A cloth filter bag stands on the bottom lid of a pool robot and rises into two narrow pockets. Each pocket needs a support inside, so that the wet cloth cannot sag onto the intakes when the pump is off.

From the lid's inner floor:
- Two round holes, 3.2 mm in diameter and 252 mm apart, run from 2 to 18 mm height.
- The inside of the pocket's top lies at 129.5 mm.
- The pocket is 280 mm long and 35 mm wide inside, and the holes lie 11 mm from its outer long side.

Wet cloth and clinging dirt may put 5 N on the middle of the support. It must lift out by hand for washing, have nothing that snags the cloth, and survive chlorine and salt. Number needed: 12,000 a year.

A plain wire hoop does the job with almost no surface for dirt to cling to. It is bent from 3 mm stainless 316 wire, which suits salted and chlorinated water, and needs only two bends.

The legs stand 252 mm apart and drop 16 mm into the lid's 3.2 mm holes. That holds the hoop upright without a fastener, and it pulls out by hand. From the foot of the holes it is 126 mm to the wire's centre, which brings the wire's top to 129.5 mm, just under the cloth.

Both corners have a 15 mm radius, so the cloth lies over a curve and not a point. Square-cut ends would have edges that catch cloth and fingers while the hoop is out for washing, so both legs end in a 0.5 mm chamfer, free of burrs.

The wire's thickness follows from the sag. Taken as a simple beam, 5 N in the middle of 252 mm bends 3 mm wire by 2.2 mm. Wire of 2 mm would sag 11 mm.

The model, in build123d:

```python
"""Bag frame. The origin lies midway between the feet of the legs, 2 mm above the lid's inner floor. RIM_Z (that inner floor) and BAG_TOP (the pocket's top, outside) are heights above the pool's floor."""

from build123d import *

RIM_Z = 20
BAG_TOP = 150
BAG_T = 0.5
FRAME_X = 126
FRAME_D = 3
FRONT = Plane.XZ  # sketches are (x, z), heights are -y
FRAME_H, FRAME_BEND = BAG_TOP - BAG_T - FRAME_D / 2 - RIM_Z - 2, 15
FRAME_CHAMFER = 0.5  # on both ends, free of burrs, so that they don't snag the cloth

with BuildPart() as frame:
    with BuildLine(FRONT) as hoop:
        FilletPolyline((-FRAME_X, 0), (-FRAME_X, FRAME_H), (FRAME_X, FRAME_H), (FRAME_X, 0), radius=FRAME_BEND)
    with BuildSketch(Plane((-FRAME_X, 0, 0))):
        Circle(FRAME_D / 2)
    sweep(path=hoop.line)
    chamfer(frame.edges().filter_by_position(Axis.Z, -0.01, 0.01), FRAME_CHAMFER)

result = frame.part
```
